The hub links a motor shaft to the sliding disc of its holding brake. 6,000 a year.

Place z = 0 at the hub's front end.

- Shaft seat: 21.98 mm across. At z = 16 a 25 mm shoulder begins. A circlip in front has its face at z = -0.1.
- Key: 6 × 6 × 14 mm, its top 13.5 mm from the axis.
- Disc: a square hole, 30.1 mm across flats, with its corners on a 38.6 mm circle. Its web lies from z = -0.5 to 3.5 and shifts by 0.2 mm. It has a 0.4 mm lead-in, is slid on from the front, blind, and may sit 1 mm off centre.

The brake slips at about 4 N m. Free play between hub and disc shows up as rock in a held axis, so keep the flats accurate.

A square with a keyed bore is the same section from end to end, which suits pressing and sintering in steel. Only two things need grinding: the bore to 22 H7, and the flats to 30 mm, which leaves the disc 0.1 mm of play.

The keyway points at a corner of the square. There 5.2 mm of metal remains outside it, and 3.2 mm between its corners and the flats; behind a flat it would be 1.2 mm. The corners lie on a 38 mm circle, clear of the disc's, so the flats alone carry the torque.

Both ends are pressed with a 0.7 mm lead-in at 45 degrees, with a small land at its foot for the press punch. At the front that land would stop a disc that hangs 1 mm low: the pressed lead-in lifts the disc's mouth only to 14.8 mm from the axis, and the land reaches to 15 mm. So the front lead-in runs on through the land all round, milled after sintering at 45 degrees to a depth of 0.9 mm. It lifts the mouth from 14.45 to 15 mm, and the disc's own lead-in adds 0.4 mm. That leaves the disc 0.05 mm low, which is within its play.

The hub is 16 mm long and fills the seat up to the shoulder, with 0.1 mm of end play at the circlip. The disc needs only the first few millimetres; the rest gives the 14 mm key its length. At 4 N m the key's side carries 4000 / 11 = 364 N.

The part in CadQuery (millimetres):

```python
"""Brake hub."""

import cadquery as cq

HUB_AF, HUB_CORNER_D, HUB_CORNER_R, HUB_L, HUB_BORE = 30, 38, 2, 16, 22  # the bore is 22 because the front end of the shaft's seat is also the shoulder for a bearing, DIN 5418
HUB_LEAD_IN = 0.7
PUNCH_LAND = 0.2  # the flat at the foot of a sintered chamfer
FRONT_LEAD_IN = HUB_LEAD_IN + PUNCH_LAND  # milled on through the land, where a disc that hangs low would butt
HUB_KEY = 6
HUB_KEYWAY_DEPTH = 2.8
KEYWAY_PLAY, KEYWAY_R = 0.05, 0.15  # D10


def keyed_bore(bore, key, depth, stock):
    """DIN 6885, with the keyway along +x."""
    return (
        cq.Workplane("XY")
        .box(bore / 2 + depth, key + KEYWAY_PLAY, HUB_L, centered=(False, True, False))
        .edges("|Z")
        .fillet(KEYWAY_R)
        .union(cq.Workplane("XY").circle(bore / 2 - stock).extrude(HUB_L))
    )


def hub_square(flats=0.0, corners=0.0):
    """Wider by so much across its flats and across its corners."""
    square = (
        cq.Sketch()
        .rect(HUB_AF + flats, HUB_AF + flats)
        .circle((HUB_CORNER_D + corners) / 2, mode="i")
        .vertices()
        .fillet(HUB_CORNER_R)
    )
    return square.moved(cq.Location((0, 0, 0), (0, 0, 1), 45))


stock = 0.0

# the raised end inside the land, with its lead-in
back = (
    cq.Workplane("XY", origin=(0, 0, HUB_L / 2))
    .placeSketch(hub_square(-2 * PUNCH_LAND, -2 * PUNCH_LAND))
    .extrude(HUB_L / 2)
    .faces(">Z")
    .edges()
    .chamfer(HUB_LEAD_IN)
)

hub = (
    cq.Workplane("XY")
    .placeSketch(hub_square(stock))
    .extrude(HUB_L - HUB_LEAD_IN)
    .faces("<Z")
    .edges()
    .chamfer(FRONT_LEAD_IN)
    .union(back)
    .cut(keyed_bore(HUB_BORE, HUB_KEY, HUB_KEYWAY_DEPTH, stock))
)

result = hub
```
